- Lower end of an upright slide: holds two guide bars, the screw's tail bearing and a brake.
- Datum: screw axis, at the plate's inner face.
- Bars: 38.1 diameter at x = ±120, entering 10, with M12 threads in their ends.
- Bearing: 28 × 8, which must float 1 lengthwise. The screw's stub, 11 thick, passes through and can be made to length.
- A spring cover, 48 across, sits round the screw.
- Bed: face at y = 60, M10 screws at x = ±50.
- Brake on the outer face: three M4 at radius 36, 4 N m.
- Runner's side at x = 165; a switch beside it needs two M5, 22 apart.
- Side load from the bars: about 1.2 kN.
- 12 a year.

The bars and the screw must lie parallel, so their seats are bored in one set-up. I saw the blank from 38.1 mm flat bar in S235, 336 by 114.3 mm; the width brings the switch's seat 3 mm outside the runner.

The thickness comes from the bar screws. Each bar enters 10 mm and each screw head sinks 13 mm from the other side, which leaves 15 mm of steel under the head. At 0.6 kN a bar presses its seat with 600 / (38.1 × 10) = 1.6 MPa.

The bearing's bore ends 9 mm below the inner face, 1 mm deeper than the bearing is wide, so the screw can grow when warm. A 23 mm hole behind it passes the stub and keeps a shoulder. A 48.5 mm recess, 2 mm deep, centres the cover and leaves 7 mm of wall in the bearing's bore. The M10 threads enter the back edge at mid-thickness.

The part in OpenSCAD (millimetres):

```openscad
// Vertical foot plate. The origin is on the screw's axis at the outer face;
// the inner face, the brief's datum, is on top at z = 38.1.

$fn = 96;
eps = 0.01;

T38 = 38.1;
PITCH = [[4, 0.7], [5, 0.8], [10, 1.5]];
CORE = [[4, 3.3], [5, 4.2], [10, 8.5]];
CLEAR = [[12, 13.5]];

bar = 38.1;
span = 240;
seat = 10;
plate = [336, 114.3, T38];
back = 60;
bar_screw = 12;
bed_screw = 10;
bed_screw_x = 50;

TAIL_BEARING = [12, 28, 8];
TAIL_FLOAT = 1;  // the tail bearing slides in its seat, and only the thrust bearing locates the screw
SCREW_BRAKE_SCREWS = [for (a = [90, 210, 330]) 36 * [cos(a), sin(a)]];
COVER_SEAT = 2;
SWITCH_SCREWS = [[-11, 0], [11, 0]];

length = plate[0];
width = plate[1];
t = plate[2];
bars = [[-span / 2, 0], [span / 2, 0]];
bed_screws = [[-bed_screw_x, 0], [bed_screw_x, 0]];

// Each face has its own z pointing out of the plate.
module inner() {
    translate([0, 0, t]) children();
}

module outer() {
    rotate([180, 0, 0]) children();
}

module back_face() {
    translate([0, back, t / 2]) rotate([-90, 0, 0]) children();
}

module switch_face() {
    translate([length / 2, 0, t / 2]) rotate([90, 0, 90]) children();
}

module drill(d, depth, points = [[0, 0]]) {
    for (p = points)
        translate([p[0], p[1], -depth])
            cylinder(d = d, h = depth + eps);
}

// Blind tapped holes; the tap drill goes two pitches further.
module tap(m, depth, points = [[0, 0]]) {
    drill(m, depth, points);
    drill(lookup(m, CORE), depth + 2 * lookup(m, PITCH), points);
}

difference() {
    translate([-length / 2, back - width, 0])
        cube([length, width, t]);

    inner() drill(bar + 0.04, seat, bars);
    outer() {
        drill(lookup(bar_screw, CLEAR), t, bars);
        drill(1.5 * bar_screw + 3, bar_screw + 1, bars);
    }
    inner() {
        drill(TAIL_BEARING[1], TAIL_BEARING[2] + TAIL_FLOAT);
        drill(23, t + eps);
        drill(48.5, COVER_SEAT);
    }
    outer() tap(4, 12, SCREW_BRAKE_SCREWS);
    back_face() tap(bed_screw, 2 * bed_screw + 1, bed_screws);
    switch_face() tap(5, 10, SWITCH_SCREWS);
}
```
